This ring bolts to the back of a chuck's plunger and traps the flange of the drawtube nut, so it passes on the whole 23.2 kN pull. 600 a year. Depths run rearward from the plunger's back face.

- Plunger: spigot 107.9 diameter, standing 2.5 proud of its shoulder; six M8 threads, 17 deep, on 92 at 45, 90, 135, 225, 270 and 315° from the jaw line.
- Nut: flange 73 x 4 behind the plunger's face, barrel 66. It must turn freely.
- Two jaw wedges, 30 wide, reach depth 11 between 41 and 54 from the axis. They widen forward, and at the plunger's back face they lie between 38.7 and 59.2 from the axis.
- The ring runs in a 116 bore. It moves back 16 and must then stop against a face that lies at depth 30 before the stroke.
- It holds an M5 ball plunger radially, 13 long under an 8 x 4 head, with its nose 33.2 from the axis.
- It turns at 5,000 rpm.

Depth 30 less 16 of stroke leaves 14, and the ring uses all of it, so its back face is the stop. It is turned from tempered 42CrMo4 tube, 115 across, and blackened.

A lip 2 high fits over the spigot with 0.1 play and centres the ring. The flange recess is 73.4 x 4.2, so the nut has 0.2 of float. The M8 heads sink into seats 8.5 deep, with 5.5 of steel under them. Each screw's share of the pull is 3.9 kN. The flange pulls 11 inside the screw circle and the ring heels on the spigot's edge, 7.5 outside it, so a screw can see up to 9.5 kN. Class 12.9 screws, tightened to about 25 kN, hold that. An M8 x 20 reaches 14.5 into the plunger.

Two milled pockets, 11.5 deep and open at the rim, clear the wedge ends by 0.5 and keep a 2.5 floor. The ball plunger sits at 67.5°, between two screws. Its head seats at a fixed depth in a counterbore, which sets how far the ball reaches. A blind hole opposite, 9 across and 8.5 deep, balances it.

The part in build123d (millimetres):

```python
"""Retaining ring.

z = 0 is the plunger's back face and z runs forward, so the brief's depths are negative here; the jaw line is x.
BORE_FLOOR, PLUNGER_BACK and RECESS_FLOOR are heights from the chuck's front face.
"""

from math import cos, radians, sin
from build123d import *

CLEAR = {5: 5.5, 6: 6.6, 8: 9, 12: 13.5}
EDGE = 0.5  # small chamfers
BODY_L = 90
THROUGH_D = 52
BORE_FLOOR = -24
RECESS_DEPTH = 5
RECESS_FLOOR = RECESS_DEPTH - BODY_L
STROKE = 16
PLUNGER_L = 31
PLUNGER_BACK = BORE_FLOOR - PLUNGER_L
SPIGOT_D = 108
SPIGOT_L = 2
NUT_D = 66
NUT_FLANGE_D, NUT_FLANGE_T = 73, 4
NUT_PLAY, NUT_FLOAT = 0.2, 0.2  # on its diameters, and endways
RING_D = 115
RING_T = PLUNGER_BACK - STROKE - RECESS_FLOOR  # the ring's back meets the stop face at the end of the stroke
RING_M = 8
RING_CIRCLE = 92
RING_ANGLES = (45, 90, 135, 225, 270, 315)  # clear of the wedges
RING_SEAT_D = 14
RING_SEAT_DEPTH = 8.5
POCKET_X, POCKET_W, POCKET_DEPTH, POCKET_R = 38, 42, 11.5, 5.5  # room for the wedges
DETENT_M = 5
DETENT_L = 13
DETENT_ANGLE, DETENT_Z = 67.5, -8  # between two screws
DETENT_R = NUT_D / 2 + NUT_PLAY  # the sleeve's nose
DETENT_SEAT_D = 8.5
RING_BALANCE_D, RING_BALANCE_DEPTH = 9, 8.5  # opposite the detent
DOWN = (Align.CENTER, Align.CENTER, Align.MAX)
LEFT = (Align.MIN, Align.CENTER)
FLIP = Rot(180, 0, 0)


def on_circle(d, angles, z=0):
    return [(d / 2 * cos(radians(a)), d / 2 * sin(radians(a)), z) for a in angles]


def turned(*outline):
    """Revolves a half section of (radius, z) points about z."""
    with BuildPart() as blank:
        with BuildSketch(Plane.XZ):
            Polygon(*outline, align=None)
        revolve(axis=Axis.Z)
    return blank.part


def hole(d, depth, mouth=0):
    Cylinder(d / 2, depth, align=DOWN, mode=Mode.SUBTRACT)
    if mouth:
        Cone(d / 2, d / 2 + mouth, mouth, align=DOWN, mode=Mode.SUBTRACT)


def screw_seat(m, through, d, depth, mouth=0):
    hole(CLEAR[m], through)
    hole(d, depth, mouth)


r, bore, recess = RING_D / 2, NUT_D / 2 + NUT_PLAY, NUT_FLANGE_D / 2 + NUT_PLAY
seat, back, rim, e = -NUT_FLANGE_T - NUT_FLOAT, -RING_T, SPIGOT_D / 2, EDGE
with BuildPart() as ring:
    add(turned((bore, back + e), (bore + e, back), (r - e, back), (r, back + e), (r, SPIGOT_L - e), (r - e, SPIGOT_L),
               (rim + e, SPIGOT_L), (rim, SPIGOT_L - e), (rim, 0), (recess, 0), (recess, seat), (bore + e, seat),
               (bore, seat - e)))
    with BuildSketch():
        with PolarLocations(POCKET_X, 2):
            RectangleRounded(POCKET_W, POCKET_W, POCKET_R, align=LEFT)
    extrude(amount=POCKET_DEPTH, both=True, mode=Mode.SUBTRACT)
    with Locations([Pos(p) * FLIP for p in on_circle(RING_CIRCLE, RING_ANGLES, back)]):
        screw_seat(RING_M, RING_T, RING_SEAT_D, RING_SEAT_DEPTH)
    with Locations(Rot(0, 0, DETENT_ANGLE) * Location((r, 0, DETENT_Z), (0, 90, 0))):
        hole(DETENT_M, r - THROUGH_D / 2)
        hole(DETENT_SEAT_D, r - DETENT_R - DETENT_L)
    with Locations(Rot(0, 0, DETENT_ANGLE) * Pos(-RING_CIRCLE / 2, 0, back) * FLIP):
        hole(RING_BALANCE_D, RING_BALANCE_DEPTH)

result = ring.part
```
